Close the right side of a small camera yoke and carry the tilt drive on it. 60 a year.

Datum: tilt axis; (aft, up) in mm.
- Flanged ball bearing, 12 mm outside, at (0, 0).
- Tilt motor, inboard, at (53, 38.5): shaft 3 mm, two M2 threads 8 mm either side, square to the line from the axis. It drives a belt to a wheel on the tilt axis, outboard.
- Yoke: M2.5 inserts at (-2, 35), (27, 48), (18, 29); 3 mm pegs at (-3, 48), (8, 27); a 7.4 mm cable bush at (27, 37.5).
- Belt cover: M2 screws at (-6, 20), (37, 49). Its inside wraps circles of radius 14 at the axis, 16.5 at the motor and 5 at (-4, 50).
- A 3 mm pin on the tilting ring stands at (-4, 8.4) when level. Travel is 25 degrees up to 115 down; nothing may turn much further.

Peak tilt torque is 0.15 N m.

Bearing and motor must keep their distance or the belt goes slack, so one stiff plate holds both. All its features are holes and slots, which suits laser-cut 7075, 2 mm thick. Only the bearing's seat is reamed, to 11.99 mm for a press fit, and the cover's two holes are tapped.

The motor's screws sit in slots with 1.5 mm of travel along the line to the tilt axis. That sets the belt's tension without an idler.

The pin runs in an arc slot 3.4 mm wide that stops it about 6 degrees past each end of the travel. At peak torque it presses with 0.15/0.0093 = 16 N, which the plate's edge takes easily. The slot leaves a 1.6 mm web round the bearing.

One peg has a round hole and the other a short slot, so the plate is located without fighting the yoke's tolerance. The outline stays 0.5 mm inside the cover, and holes cut in the spare area save weight.

The part in build123d (millimetres):

```python
"""Cheek plate."""

import math
from build123d import *

PRESS = 0.01
TILT_RANGE = (-25, 115)
CHEEK_T = 2
TILT_BEARING = (8, 12, 3.5, 13.6, 0.8)  # MF128: bore, outside, width, flange and its thickness
STOP_PIN, STOP_PIN_AT, STOP_PLAY, OVERRUN = (3, 8), (-4, 8.4), 0.2, 5  # the tilt stops lie so many degrees past the range
BELT_PITCH = 2
PINION_TEETH = 12
TILT_TEETH = 36
TILT_BELT = 90
TILT_RISE = 36
SERVO_SCREW_R = 8
CHEEK_SCREWS, CHEEK_PEGS, COVER_SCREWS, CHEEK_CABLE = [(-2, 35), (27, 48), (18, 29)], [(-3, 48), (8, 27)], [(-6, 20), (37, 49)], (27, 37.5)
CHEEK_BUSH = (7.4, 5)
CLEAR = {2: 2.4, 2.2: 2.6, 2.5: 2.9, 3: 3.4}
CUT = Mode.SUBTRACT
SIDES = (1, -1)


def spot(where, x=0, y=0, z=0):
    return (where * Pos(x, y, z)).position


def polar(r, angle):
    return r * math.cos(math.radians(angle)), r * math.sin(math.radians(angle))


def wrap(*circles):
    """The face inside a band drawn anticlockwise round circles (x, y, r); a negative r is a hollow."""
    runs = []
    for (x0, y0, r0), (x1, y1, r1) in zip(circles, circles[1:] + circles[:1]):
        out = math.atan2(y1 - y0, x1 - x0) - math.acos((r0 - r1) / math.hypot(x1 - x0, y1 - y0))
        n = Vector(math.cos(out), math.sin(out))
        runs.append((Vector(x0, y0) + n * r0, Vector(x1, y1) + n * r1))
    edges = []
    for (a, b), (c, _) in zip(runs, runs[1:] + runs[:1]):
        edges += [Edge.make_line(a, b), Edge.make_tangent_arc(b, b - a, c)]
    return Face(Wire(edges))


def pitch_r(teeth):
    return teeth * BELT_PITCH / (2 * math.pi)


def centres(wheel, belt):
    """The distance from pinion to wheel at which a belt of so many teeth is taut."""
    big, small, c = pitch_r(wheel), pitch_r(PINION_TEETH), belt * BELT_PITCH / 4
    for _ in range(20):
        a = math.asin((big - small) / c)
        c = (belt * BELT_PITCH - big * (math.pi + 2 * a) - small * (math.pi - 2 * a)) / (2 * math.cos(a))
    return c


TILT_C = centres(TILT_TEETH, TILT_BELT)
TILT_MOTOR_AT = polar(TILT_C, TILT_RISE)


def cheek_outline(inset, foot=(0, 0, 15)):
    """Aft and up from the tilt axis: round the wheel, the tilt motor and the top front corner."""
    return wrap(*[(y, z, r - inset) for y, z, r in (foot, (*TILT_MOTOR_AT, 17.5), (-4, 50, 6))])


TILT_MOTOR_SCREWS = [tuple(spot(Pos(*TILT_MOTOR_AT) * Rot(0, 0, TILT_RISE), 0, s * SERVO_SCREW_R))[:2] for s in SIDES]

with BuildPart() as plate:
    with BuildSketch():
        add(cheek_outline(1.5))
        Circle((TILT_BEARING[1] - PRESS) / 2, mode=CUT)
        for places, d in ((CHEEK_SCREWS, CLEAR[2.5]), (CHEEK_PEGS[:1], 3.2), (COVER_SCREWS, 2), ([CHEEK_CABLE], CHEEK_BUSH[0] + 1), ([TILT_MOTOR_AT, (13, 20)], 7),
                          ([(3, 19), (22, 13), (32, 25), (5, 40), (42, 30), (61, 44)], 7.5)):
            with Locations(*places):
                Circle(d / 2, mode=CUT)
        with Locations(CHEEK_PEGS[1]):
            SlotCenterToCenter(1, 3.2, rotation=-Vector(1, 0).get_angle(Vector(CHEEK_PEGS[1]) - Vector(CHEEK_PEGS[0])), mode=CUT)
        with Locations(*TILT_MOTOR_SCREWS):
            SlotCenterToCenter(1.5, 2.2, rotation=TILT_RISE, mode=CUT)  # to tension the belt
        pin, (low, high) = Vector(STOP_PIN_AT), TILT_RANGE
        ends = [pin.rotate(Axis.Z, a) for a in (low - OVERRUN, (low + high) / 2, high + OVERRUN)]
        SlotArc(Edge.make_three_point_arc(*ends), STOP_PIN[0] + 2 * STOP_PLAY, mode=CUT)  # its ends stop the tilt
    extrude(amount=CHEEK_T)

result = plate.part
```
